This piece anchors a lawn sprinkler in the soil and shares out its water. The datum is the point where the hose axis crosses the vertical axis.

- Above: a nipple with a G1/2 male thread reaches 12.7 mm into it. The nipple's 24 mm hexagon seats 34.2 mm above the datum. An 18 x 2 O-ring sits on its 18.5 mm neck, just under the hexagon.
- One side: a G3/4 male outlet, its end face 29.7 mm out, closed by a screwed cap on a washer of 18 mm bore.
- Other side: a click plug. The connector's mouth stops 22.5 mm out. The plug's 17 mm ridge locks 10.4 mm beyond that and its end lies 21.8 mm beyond. It seals with a 12 x 2.5 O-ring in a 16 mm bore. Latch teeth reach in to a 14.6 mm circle.
- Below: at least 147 mm, to enter soil and resist 1.6 N m of twist.
- Loads: 4.5 bar; 20 N sideways, 78 mm out along the hose.
- Outdoors; 200,000 a year.

Soil, twist and three water joints meet here, so I make it one ABS moulding with no joint between spike and tee. The mould parts along the flat ribs, and side cores form the port, plug and socket bores. The socket's thread is cut afterwards. The ABS must be a UV-stabilised grade, as plain ABS turns brittle in the sun.

Four ribs, 4 mm thick at the root and 2.3 mm at the lower end, taper to 7.6 mm across before an 11 mm point. Their faces bear on the soil, where a round peg would only rub. The twist sets their thickness. With ribs of 2.6 mm and sharp corners between them, 1600 N mm × 2.6 mm over a torsion constant of about 170 mm⁴ would give 24 MPa just under the tube, and ABS yields in shear at about 25 MPa. At 4 mm, with a 1 mm radius in the corners at the root, the ribs are still 3.9 mm thick there and the constant is about 620 mm⁴: 1600 N mm × 3.9 mm / 620 mm⁴ gives about 10 MPa. The ribs' crossing is then some 6 mm thick, which lengthens the cooling; any sink marks there are hidden in the soil.

The cross tube is 24 mm outside with a 2.4 mm wall at its open end. The thinnest pressure wall is behind the socket's thread: 0.45 MPa × 10.5 / 1.27 mm gives 3.7 MPa. The plug's neck has a 2.5 mm wall. There, 20 N on a 50 mm lever over a section modulus of 215 mm³ gives 4.7 MPa.

The socket's mouth is widened to 21.7 mm for the O-ring, with a chamfer to lead it in. The 27.4 mm rim gives the hexagon its seat.

The part in CadQuery (millimetres):

```python
"""Spike body. The origin is the brief's datum; +X points up, +Y toward the G3/4 outlet and -Y toward the plug."""

from math import radians, tan
import cadquery as cq


class Thread:
    def __init__(self, d, pitch, angle, depth, flat):
        self.d, self.pitch, self.angle, self.depth, self.flat = d, pitch, angle, depth, flat


PIPE = Thread(20.955, 1.814, 55, 1.16, 0.3)  # G1/2 (ISO 228)
PORT = Thread(26.441, 1.814, 55, 1.16, 0.3)  # G3/4 (ISO 228)
PLAY, DRAFT = 0.05, 0.01  # by which a thread's radius lies under or over its size; slope of a cored bore
SPIKE_L, POINT_L, RIB_ROOT, RIB_END, RIB_T = 163, 11, 10.1, 3.8, 4  # the twist sets the ribs' thickness at the root
TUBE_R, TUBE_BORE_R, TUBE_END, BOSS_R, MOUTH = 12, 9.6, 14.8, 9.8, 22.5
PORT_END, PORT_THREAD, PORT_TURNS = 29.7, 17.6, 5.5
SOCKET_R, RIM_R, RIM_START, SOCKET_END = 11.8, 13.7, 26.8, 34.2
SOCKET_L, GLAND_R, GLAND_L, LEAD_IN = 17.2, 10.85, 3.3, 1.1  # the bore, and room for the O-ring under the hexagon
RIDGE_R, NECK_R, NOSE_R, GROOVE_R, PLUG_BORE_R = 8.5, 6.9, 7.8, 6.1, 4.4
RIDGE, GROOVE, GROOVE_W, PLUG_L, PLUG_WAIST = 10.4, 15.5, 3.3, 21.8, 2.5
NIPPLE_THREAD = -11.9
LOWER_TURNS = 4.5
SOCKET_GROOVE = PIPE, SOCKET_END + NIPPLE_THREAD - PIPE.pitch, LOWER_TURNS + 1.5


def outline(*corners):
    """A half section through corners (radius, height); a third number rounds that corner."""
    points = [corner[:2] for corner in corners]
    section = cq.Sketch().polygon([*points, points[0]])
    for r, z, radius in (corner for corner in corners if len(corner) == 3):
        section = section.reset().vertices(cq.selectors.NearestToPointSelector((r, z, 0))).fillet(radius)
    return section.reset()


def turned(section, plane):
    """A half section in that plane, revolved about the plane's own y axis."""
    return cq.Workplane(plane).placeSketch(section).revolve(360, (0, 0, 0), (0, 1, 0))


def helical(section, lead, turns):
    """A section in the XZ plane, screwed right-handed about Z, half a turn to a solid."""
    path = cq.Wire.makeHelix(lead, lead / 2, 10)
    half = cq.Workplane("XZ").placeSketch(section).sweep(path, isFrenet=True, clean=False).val()
    return cq.Workplane("XY").newObject(
        [half.moved(cq.Location((0, 0, k * lead / 2), (0, 0, 1), k * 180)) for k in range(round(2 * turns))]
    )


def root_r(thread):
    return thread.d / 2 - thread.depth - PLAY


def bore_r(thread):
    return thread.d / 2 - thread.depth + PLAY


def vee(thread, tip_r, base_r, flat, z, turns):
    """Turns of that thread's form from height z upward, with a flat at their tip."""
    base = flat + 2 * tan(radians(thread.angle / 2)) * abs(base_r - tip_r)
    return helical(outline((base_r, z - base / 2), (tip_r, z - flat / 2), (tip_r, z + flat / 2), (base_r, z + base / 2)), thread.pitch, turns)


def ridge(thread, z, turns):
    """An outside thread, to stand on a shank of root_r."""
    return vee(thread, thread.d / 2 - PLAY, root_r(thread) - 0.08, thread.flat, z, turns)


def groove(thread, z, turns):
    """An inside thread, to be taken from a hole of bore_r."""
    return vee(thread, thread.d / 2 + PLAY, bore_r(thread) - 0.08, thread.flat, z, turns)


def cored(thread, mouth, floor):
    """Corners of the drafted hole for an inside thread, from its chamfered mouth to its floor."""
    r, depth = bore_r(thread), abs(floor - mouth)
    return [(thread.d / 2 + 0.15, mouth), (r + DRAFT * depth, mouth + (floor - mouth) * thread.depth / depth), (r, floor)]


def spike_section(x, reach, t):
    """The cross of four drafted, round-edged ribs, with rounded corners between them."""
    edge = 0.8 * t
    arm = [(t / 2, -t / 2, t / 4), (reach, -edge / 2, 0.45 * edge), (reach, edge / 2, 0.45 * edge)]
    corners = [(u * c - v * s, u * s + v * c, *radius) for c, s in ((1, 0), (0, 1), (-1, 0), (0, -1)) for u, v, *radius in arm]
    return outline(*corners).moved(cq.Location((0, 0, x)))


def waterway():  # through the cross tube and the plug
    return outline((0, PORT_END), (TUBE_BORE_R, PORT_END), (TUBE_BORE_R - 0.4, 3.8 - TUBE_END, 1), (BOSS_R - 2.4, 1.8 - TUBE_END, 1), (BOSS_R - 2.5, 3.5 - MOUTH, 1),
                   (PLUG_BORE_R, -MOUTH - PLUG_WAIST), (PLUG_BORE_R + 0.2, -MOUTH - PLUG_L), (0, -MOUTH - PLUG_L))


threaded = True

shoulder = POINT_L - SPIKE_L
sections = [spike_section(*row) for row in ((0, RIB_ROOT, RIB_T), (shoulder, RIB_END, 2.3), (shoulder - 5, 3, 2.1), (shoulder - 9.5, 1.9, 1.7), (-SPIKE_L, 1, 0.9))]
body = cq.Workplane("YZ").placeSketch(*sections).loft(ruled=True)

plug = [(BOSS_R, 0, 0.4), (RIDGE_R, 0), (RIDGE_R, 3.5), (NECK_R, 6), (NECK_R, RIDGE), (RIDGE_R, RIDGE), (RIDGE_R, RIDGE + 1.3), (NOSE_R, RIDGE + 2.8),
        (NOSE_R, GROOVE), (GROOVE_R, GROOVE, 0.3), (GROOVE_R, GROOVE + GROOVE_W, 0.3), (NOSE_R, GROOVE + GROOVE_W), (NOSE_R, PLUG_L - 1.2), (NOSE_R - 0.8, PLUG_L), (0, PLUG_L)]
tube = outline((0, PORT_END), (TUBE_R, PORT_END), (TUBE_R, 0.2 - TUBE_END, 1.2), (BOSS_R, -TUBE_END, 0.6), *[(r, -MOUTH - s, *radius) for r, s, *radius in plug])
socket = outline((0, 0), (SOCKET_R, 0), (SOCKET_R, RIM_START - 0.2, 0.5), (RIM_R, RIM_START, 0.7), (RIM_R, SOCKET_END, 0.9), (0, SOCKET_END))
body = body.union(turned(tube, "XY")).union(turned(socket, "YX"))

# the seam between the tube and the socket
body = body.edges("%BSPLINE").filter(lambda edge: edge.Center().x > 0).fillet(0.8)

body = body.union(ridge(PORT, PORT_THREAD, PORT_TURNS).rotate((0, 0, 0), (1, 0, 0), -90))
body = body.cut(turned(waterway(), "XY"))

floor, gland = SOCKET_END - SOCKET_L, SOCKET_END - GLAND_L
bore = outline((0, 0), (0, SOCKET_END), (GLAND_R + 0.5, SOCKET_END), (GLAND_R, SOCKET_END - LEAD_IN), (GLAND_R, gland), *cored(PIPE, gland, floor), (9, floor - 0.5), (8.8, 0))
body = body.cut(turned(bore, "YX"))
if threaded:
    body = body.cut(groove(*SOCKET_GROOVE).rotate((0, 0, 0), (0, 1, 0), 90))

result = body
```
